- The part catches a robot's upper arm when it folds too far down toward the lower arm.
- Datum: heights from the shoulder axis along the lower arm; distances ahead of the line between its pivots.
- The arm's front wall slopes from 102 ahead at height 490 to 99 ahead at height 505, and from there more steeply to 86 ahead at height 541. It narrows from about 149 to 130 wide there.
- Two bosses, one on each flank, face outward 80 from the middle. Each has an M8 thread, 90 ahead at height 486.
- A lug 50 wide comes down with the upper arm's round barrel. It arrives about 119 ahead at height 529, 212 from the elbow, moving toward the wall and 34° downward.
- Energy at full speed: about 120 J.
- Oil mist, 5 to 45 °C; 1,000 a year.

Stopping 120 J in so little depth takes a rubber with high damping and tear strength: polyurethane of 90 Shore A, pressed in a mould parted through the highest and lowest edges.

The body is a bar 51 high across the whole front of the arm. Its back follows the wall's slope from height 505 up, so the wall carries the blow and not the screws. The front is hollowed to a radius of 150, up to 7 deep, as a saddle for the barrel. Toward the left the top falls away in an arc.

At each end an ear 7 thick reaches over the boss. Its hole is 12, and is punched after moulding, as it lies across the mould's opening. It takes a steel spacer 6 long, under a washer 24 wide: the M8 screw clamps on metal and squeezes the rubber by 1.

Where the lug lands there is about 26 of rubber. The blow is estimated to push in 14 of that, so the buffer must be tested, and replaced after a hard hit.

The part in build123d (millimetres):

```python
"""Buffer. The lug under the barrel meets it just beyond the end of the upper arm's travel; polyurethane, 90 Shore A. x points to the rear, so distances ahead are negative."""

import math
from collections import namedtuple
from build123d import *

def grip(d):
    """Interference of a bearing ring; a gear's hub has twice as much."""
    return 0.01 if d < 20 else 0.015 if d < 40 else 0.025 if d < 80 else 0.035


class Ring(namedtuple("Ring", "bore outside width")):
    journal = property(lambda ring: ring.bore + grip(ring.bore))
    seat = property(lambda ring: ring.outside - grip(ring.outside))
    alloy_seat = property(lambda ring: round(ring.outside * (1 - 0.0008), 3))  # in aluminium, where it stays tight to 100 C
    light_seat = property(lambda ring: ring.outside - 0.01)  # J7: a retainer's screws push the outer ring along, to set the preload
    free_seat = property(lambda ring: ring.outside + 0.01)  # the outer ring slides
    hub = property(lambda ring: ring.bore - grip(ring.bore))  # the bore of a gear that is shrunk onto the same journal


BUFFER_BOLT, BUFFER_Z, BUFFER_OUT, BUFFER_BACK, BUFFER_EAR = (-90, 486), (490, 541), -125, (-106.5, -92), 87
BUFFER_FALL = (-96, BUFFER_Z[1] + 64, 90)  # its top falls away to the left in this arc
BUFFER_SPACER = Ring(8.4, 12, 6)


def belt(circles, grow=0):
    """The face that a taut belt makes round circles (x, y, r), taken anticlockwise; a negative r bends it inward."""
    rings = [(Vector(x, y), r + grow) for x, y, r in circles]
    if len(rings) == 1:
        return Face(Wire.make_circle(rings[0][1], Plane(rings[0][0])))
    runs, edges = [], []
    for (a, ra), (b, rb) in zip(rings, rings[1:] + rings[:1]):
        runs.append(math.atan2((b - a).Y, (b - a).X) - math.acos((ra - rb) / (b - a).length))
    on = lambda k, t: rings[k % len(rings)][0] + Vector(math.cos(t), math.sin(t)) * rings[k % len(rings)][1]
    for k, (start, end) in enumerate(zip(runs[-1:] + runs, runs)):
        sweep = (end - start) % math.tau - math.tau * (rings[k][1] < 0)
        edges += [Edge.make_three_point_arc(on(k, start), on(k, start + sweep / 2), on(k, end)), Edge.make_line(on(k, end), on(k + 1, end))]
    return Face(Wire(edges))


def slab(circles, start, end, draft=0, edge=0, grow=0, on=Plane.XY):
    """A belt's outline from height start to end, narrowing by draft, its far edge rounded."""
    shrink = abs(end - start) * math.tan(math.radians(draft))
    if len(circles) == 1:
        x, y, r = circles[0]
        solid = Pos(x, y) * spun([(0, start), (r + grow, start), (r + grow - shrink, end), (0, end)])
    elif draft:
        solid = Solid.make_loft([Pos(0, 0, z) * belt(circles, g).outer_wire() for z, g in ((start, grow), (end, grow - shrink))], True)
    else:
        solid = Solid.extrude(Pos(0, 0, start) * belt(circles, grow), (0, 0, end - start))
    if edge:
        solid = solid.fillet(edge, solid.edges().group_by(Axis.Z)[-1 if end > start else 0])
    return on.location * solid


def section(points):
    """A face in XY through (x, y) or (x, y, corner radius)."""
    face = Face(Wire.make_polygon([p[:2] for p in points]))
    for p in points:
        if len(p) > 2:
            face = face.fillet_2d(p[2], [face.vertices().sort_by_distance((p[0], p[1], 0))[0]])
    return face


def spun(points):
    """A solid of revolution about z through (r, z) or (r, z, corner radius)."""
    return Solid.revolve(Plane.XZ.location * section(points), 360, Axis.Z)


LEFTWARD = Plane.XZ  # x rearward, y along the arm, z to the left


def buffer_moulding():
    (low, high), inner = BUFFER_Z, BUFFER_EAR - 7
    bar = [(BUFFER_OUT + 5, low + 5, 5), (BUFFER_BACK[0], low + 3, 3), (BUFFER_BACK[1], high - 4, 4), (BUFFER_OUT + 11, high - 8, 8)]
    with BuildPart() as buffer:
        for side in (1, -1):
            add(slab(bar, 0, side * (BUFFER_EAR - 1), 0, 2.5, on=LEFTWARD))
            add(slab([(*BUFFER_BOLT, 13), (-111, low + 16, 9)], side * inner, side * BUFFER_EAR, on=LEFTWARD))
        add(slab([(BUFFER_OUT - 143, 0, 150)], low - 1, high + 1), mode=Mode.SUBTRACT)  # saddle for the barrel
        add(slab([BUFFER_FALL], BUFFER_OUT - 1, 0, on=Plane.YZ), mode=Mode.SUBTRACT)
        add(slab([(*BUFFER_BOLT, 15)], -inner, inner, on=LEFTWARD), mode=Mode.SUBTRACT)
    return buffer.part


with BuildPart() as buffer:
    add(buffer_moulding())
    add(slab([(*BUFFER_BOLT, BUFFER_SPACER.outside / 2)], -100, 100, on=LEFTWARD), mode=Mode.SUBTRACT)

result = buffer.part
```
